A screw of 1 mm lead that closes a plate gripper has to turn twice as fast as its motor, at 300 rpm; the motor carries a brass gear of module 0.5 with 64 teeth, 24 mm from the screw's axis, which pushes with 5.6 N at its rim. Measured along the screw's 6 mm shaft from the shim that this gear bears on, the brass teeth run from 0 to 5 mm and the shaft has a flat, 0.5 mm deep, from 5 to 11 mm. A large wheel turns on a parallel axis 26 mm away, with a 35 mm hub that begins at 8.5 mm and a disc that begins at 11.5 mm; 150 gears are needed a year.

The centre distance and the ratio leave one answer: 32 teeth of module 0.5, 16 mm on the pitch circle. The torque is only 5.6 N x 8 mm = 0.045 N m, so the 5 mm face matches the brass gear and needs no more.

Stainless 303 turns and hobs well, and pairs with brass. The hub is 14 mm across, for two reasons. It is smaller than the 14.75 mm root circle, so the hob runs out freely over it, and it passes the large wheel's hub with 1.5 mm to spare. At 11 mm overall the gear ends 0.5 mm short of the disc.

An M3 set screw in the middle of the hub bears on the shaft's flat; the 4 mm wall gives it thread. The teeth are cut 0.03 mm thin for play, like the brass gear's. Together that is 0.4° at the screw, or about 0.001 mm at the gripper.

CAD program (build123d, mm):

```python
"""Screw gear. The screw's axis is x, and the face that bears on the shim lies at x = 10."""

import math
from build123d import *

UP = (0, 0, 1)
FRONT = (1, 0, 0)
BACK = (-1, 0, 0)
BOTH = (-1, 1)
CUT = Mode.SUBTRACT
GEAR_THINNING = 0.03
GEAR_HUB_L = 6
GEAR_HUB_WALL = 4
HUB_SCREW = {3: 2, 6: 3}
GRIP_MODULE = 0.5
SCREW_GEAR_TEETH = 32
GRIP_GEAR_X = (10, 15)


def discs(d, points=((0, 0),)):
    with BuildSketch() as sketch:
        with Locations(*points):
            Circle(d / 2)
    return sketch.sketch


def along_x(sketch, x, mode=Mode.ADD):
    """Extrudes a sketch drawn in (y, z) between two values of x."""
    extrude(Plane.YZ.offset(min(x)) * sketch, abs(x[1] - x[0]), dir=FRONT, mode=mode)


def seats(points, way):
    """A place at each point, with z along way."""
    return [Plane(point, z_dir=way).location for point in points]


def turned(profile, axis=Axis.Z):
    """A solid of revolution through (diameter, position along the axis)."""
    with BuildPart() as part:
        with BuildSketch(Plane.XZ):
            Polygon(*[(d / 2, s) if axis == Axis.Z else (s, d / 2) for d, s in profile], align=None)
        revolve(axis=axis)
    return part.part


def sink(points, way, profile):
    """Holes of a profile (diameter, depth) in a face that looks along way."""
    cutter = turned([(0, 0), *[(d, -depth) for d, depth in profile], *([(0, -profile[-1][1])] if profile[-1][0] else [])])
    with Locations(*seats(points, way)):
        add(cutter, mode=CUT)


def drill(points, way, d, depth):
    sink(points, way, [(d, 0), (d, depth)])


def bore(points, way, d, depth, lead=0.4):
    """A fitting hole with a lead-in."""
    sink(points, way, [(d + 2 * lead, 0), (d, lead), (d, depth)])


def tap_through(points, way, size, depth):
    drill(points, way, size, depth)


def polar(radius, degrees):
    return radius * math.cos(math.radians(degrees)), radius * math.sin(math.radians(degrees))


def gear(module, teeth, thinning=GEAR_THINNING):
    """Involute teeth of 20 degrees, one of them on the u axis, thinned for backlash."""
    pitch = module * teeth / 2
    base, root, tip = pitch * math.cos(math.radians(20)), pitch - 1.25 * module, pitch + module
    involute = lambda r: math.degrees(math.tan(a := math.acos(min(base / r, 1))) - a)
    half = lambda r: math.degrees((math.pi / 2 - thinning / module) / teeth) + involute(pitch) - involute(r)
    radii = (root, pitch - 0.1 * module, tip)
    edges = []
    for k in range(teeth):
        rising, falling = ([polar(r, 360 * k / teeth + s * half(r)) for r in radii] for s in BOTH)
        edges += [Edge.make_three_point_arc(*rising), Edge.make_line(rising[2], falling[2]), Edge.make_three_point_arc(*falling[::-1]),
                  Edge.make_line(falling[0], polar(root, 360 * (k + 1) / teeth - half(root)))]
    return Face(Wire(edges))


module = GRIP_MODULE
teeth = SCREW_GEAR_TEETH
x = GRIP_GEAR_X
shaft = 6

r = shaft / 2 + GEAR_HUB_WALL
with BuildPart() as part:
    along_x(gear(module, teeth), x)
    along_x(discs(2 * r), (x[1], x[1] + GEAR_HUB_L))
    bore([(x[0], 0, 0)], BACK, shaft, x[1] - x[0] + GEAR_HUB_L, 0.3)
    tap_through([(x[1] + GEAR_HUB_L / 2, 0, r)], UP, HUB_SCREW[shaft], r)

result = part.part
```
